A spring holds up the sensor boom of a pipe crawler, and this part carries its pull into the boom. The boom is a stainless tube, 14 mm outside with a 2 mm wall. From the boom's pivot (x sideways, y forward along the tube, z up), the part may join the tube at y = 161.

The spring ends in an M6 turnbuckle whose axis runs parallel to the tube at x = 27, z = 24. Its mouth faces forward at y = 112, and its thread is 20 mm deep. An M6 lock nut, 3.2 mm thick, is tightened against the mouth. With the boom pushed fully down, the spring pulls 79 N at the eye, y = 65.5, backward and 8° toward the tube's level. Sixty a year, in sewer water.

The pull has to travel from a point beside and above the tube into its wall. A bent rod does it in one piece: 6 mm stainless 304, which welds to the tube and takes the turnbuckle's M6 thread directly.

The rod crosses the whole tube, so both walls support it, and leaves sideways. Two bends of 9 mm radius bring it up and back to the turnbuckle's axis. It ends at y = 103, with 9 mm in the thread. The turnbuckle could take 11 mm more, but the rod is straight only up to y = 122.9, which is 10.9 mm ahead of the mouth, and the lock nut needs 3.2 mm of that. At most 7.7 mm are left for setting the spring, with the rod threaded right up to the bend.

The weld is the critical place. With the boom fully down, the 79 N twist the rod there with 3.0 N m and bend it with 1.6 N m: 70 MPa of shear and 75 MPa of bending, or about 140 MPa combined. Annealed 304 yields at about 205 MPa, so 6 mm holds. The stay is passivated after welding.

The model, in CadQuery:

```python
"""Spring stay. A bent rod, welded into the boom, with M6 at its end for the turnbuckle."""

import math
import cadquery as cq

RIGHT = (1, 0, 0)
BOOM_D = 14
SPRING_X = 27
SPRING_Z = 24
EYE_Y = 70
TURNBUCKLE_L = 42
STAY_Y, STAY_D, STAY_BEND = 161, 6, 9
STAY_PATH = [(-BOOM_D / 2, STAY_Y, 0), (14, STAY_Y, 0), (SPRING_X, 126, SPRING_Z), (SPRING_X, EYE_Y + TURNBUCKLE_L - 9, SPRING_Z)]

corners = [cq.Vector(*p) for p in STAY_PATH]
edges = []
start = corners[0]
for before, corner, after in zip(corners, corners[1:], corners[2:]):
    into, out = (corner - before).normalized(), (after - corner).normalized()
    reach = STAY_BEND * math.tan(into.getAngle(out) / 2)
    bend_start, bend_end = corner - into * reach, corner + out * reach
    edges.append(cq.Edge.makeLine(start, bend_start))
    edges.append(cq.Edge.makeTangentArc(bend_start, into, bend_end))
    start = bend_end
edges.append(cq.Edge.makeLine(start, corners[-1]))
path = cq.Wire.assembleEdges(edges)

stay = (
    cq.Workplane(cq.Plane(origin=STAY_PATH[0], xDir=(0, 1, 0), normal=RIGHT))
    .circle(STAY_D / 2)
    .sweep(path)
)

result = stay
```
